Background: a round robot of 3.5 kg drives into furniture at 0.3 m/s. This part is the white front half of its rim and passes the knock to switches. Radii are from the robot's vertical axis, heights from the floor.

Requirements:
- Outside radius 175, from 21 to 80 high. It moves back 4 mm.
- The fixed rear shell begins 13.7 behind the axis. From it two tongues, 21 to 74 high, run forward to 2.4 behind the axis. Their outer faces lie up to 171.2 to either side.
- The fixed deck is 77.3 high out to radius 166. A panel of radius 160 rises from it to 80. The gap between must look closed.
- A foot ring is fixed from below at height 21 by six 2.2 mm screws on radius 170, at 27, 53 and 72 degrees either side of the front.
- A sensor window 2.35 thick lies flush outside, from 34 to 59 high, back to 28 ahead of the axis. Between 28 and 46 ahead it drops to 26, and the front tips of these drops stand out by up to 1.1.
- 50,000 a year.

The knock is small, 0.5 × 3.5 × 0.3² = 0.16 J, so a 2.5 mm wall of moulded ABS will do, and ABS gives a good white surface.

The window's opening nearly cuts the part in two. Six upright bars behind the wall tie the lower band to the upper one, and the window is bonded to them. They sit inside the wall's thickness line, so the window can lie flush.

A lip at the top reaches in to radius 164.5. It slides over the deck and, pushed back 4 mm, still clears the panel by 0.5 mm. The ends stop 6.3 mm behind the axis. That leaves 7.4 mm to the rear shell's wall, and 3.4 mm when pushed in. The shell's tongues lie 1.2 mm inside the ends and cover this gap from behind.

Six lugs at the bottom edge take the foot ring's screws in pilot holes 8 mm deep. Slides in the mould form the window's opening and the tops of the lugs. The draft takes 0.09 mm off each lug's outer face toward the bottom. That face therefore starts 0.2 mm outside the wall's inner radius of 172.5, and still lies 0.11 mm inside the wall at the bottom edge. Starting only 0.05 mm outside, it would leave a slit up to 0.04 mm wide between the wall and the lowest 2 mm of each lug, which no mould can form.

The model, in CadQuery:

```python
"""Bumper."""

import math
import cadquery as cq

WALL = 2.5
DRAFT = 0.6
SMALL = 2.2  # thread-forming screws
PILOT = {SMALL: 1.7}
R = 175
SEAM = 21
SHOULDER = 76
TOP = 80
RIM_R = 171
GROOVE_R = 164.5
BUMPER_END = -6
WINDOW_LOW = 34
WINDOW_TOP = 59
LOBE_LOW = 26
LOBE_X = (28, 46)
RETAINER_R = 170
RETAINER_ANGLES = (-72, -53, -27, 27, 53, 72)
RIB_ANGLES = (-66, -38, -10, 10, 38, 66)


def tan(angle):
    return math.tan(math.radians(angle))


def spun(profile, angle=360, x=0):
    """A profile of (radius, z) points, revolved about the vertical axis at x."""
    return cq.Workplane("XZ", origin=(x, 0, 0)).polyline(profile).close().revolve(angle, (0, 0, 0), (0, 1, 0))


def lean(z, start=SEAM):
    """What the draft has taken off a wall between start and z."""
    return abs(z - start) * tan(DRAFT)


def wall_r(z, inset=0):
    return R - inset - (z - SEAM) * tan(DRAFT)


def ahead(x):
    """Everything in front of a drafted wall that stands at x on the seam."""
    return (
        cq.Workplane("XZ")
        .polyline([(x, SEAM), (240, SEAM), (240, TOP + 1), (x + lean(TOP + 1), TOP + 1)])
        .close()
        .extrude(240, both=True)
    )


def bumper_body():
    return (
        spun([(0, SEAM), (R, SEAM), (wall_r(SHOULDER), SHOULDER), (RIM_R, TOP), (0, TOP)])
        .edges("%CIRCLE and (not <Z)")
        .fillet(2)
        .intersect(ahead(BUMPER_END - 0.3))
    )


def window_band(gap=0, reach=230):
    """The bumper's opening, which flares outward: a band that drops at each end for the wall sensor."""
    def flare(low, top):
        profile = [(R - 4, low + 0.4), (R + 1, low - 0.1), (reach, low - 0.1), (reach, top + 0.1), (R + 1, top + 0.1), (R - 4, top - 0.4)]
        return spun(profile, 180).rotate((0, 0, 0), (0, 0, 1), -90)

    lobes = flare(LOBE_LOW - gap, WINDOW_LOW + 2).intersect(
        cq.Workplane("XY").box(LOBE_X[1] + gap, 2 * reach, 100, centered=(False, True, False))
    )
    return flare(WINDOW_LOW - gap, WINDOW_TOP + gap).union(lobes).intersect(ahead(LOBE_X[0] - gap))


inside = spun([
    (0, SEAM),
    (R - WALL, SEAM),
    (wall_r(SHOULDER - 1, WALL), SHOULDER - 1),
    (RIM_R - 0.6, TOP - WALL),
    (GROOVE_R, TOP - WALL + 0.4),
    (GROOVE_R, TOP - 1),
    (GROOVE_R + 1, TOP),
    (0, TOP),
])
bumper = bumper_body().cut(inside).cut(window_band(0.15))

# Bars that carry the window, and lugs for the foot ring
bar_foot = 1.3 - lean(TOP)
bar = (
    cq.Workplane("XZ")
    .polyline([
        (R - WALL - 1, SEAM + 1),
        (wall_r(SEAM + 1, WALL - 0.03), SEAM + 1),
        (wall_r(TOP - 2, WALL - 0.03), TOP - 2),
        (RIM_R - 0.5, TOP - 2),
    ])
    .close()
    .extrude(3, both=True)
    .intersect(
        cq.Workplane("YZ", origin=(160, 0, 0))
        .polyline([(-bar_foot, SEAM), (bar_foot, SEAM), (1.3, TOP), (-1.3, TOP)])
        .close()
        .extrude(20)
    )
)
for a in RIB_ANGLES:
    bumper = bumper.union(bar.rotate((0, 0, 0), (0, 0, 1), a))

lug_in, lug_out = RETAINER_R - 2.4, R - WALL + 0.2  # the draft takes 0.09 of the 0.2
lug = (
    cq.Workplane(cq.Plane((0, 0, SEAM + 9), (1, 0, 0), (0, 0, -1)))
    .moveTo(lug_out, -2.3)
    .lineTo(lug_out, 2.3)
    .lineTo(lug_in + 2, 2.3)
    .tangentArcPoint((-2, -2))
    .lineTo(lug_in, -0.3)
    .tangentArcPoint((2, -2))
    .close()
    .extrude(9, taper=DRAFT)
)

# Pilot holes that open at the seam, with a lead-in
r = PILOT[SMALL] / 2 + 0.03
pilot = spun(
    [(0, SEAM), (r + 0.3, SEAM), (r, SEAM + 0.4), (r - lean(SEAM + 8), SEAM + 8), (0, SEAM + 8)],
    x=RETAINER_R,
)
lug = lug.cut(pilot)
for a in RETAINER_ANGLES:
    bumper = bumper.union(lug.rotate((0, 0, 0), (0, 0, 1), a))

result = bumper
```
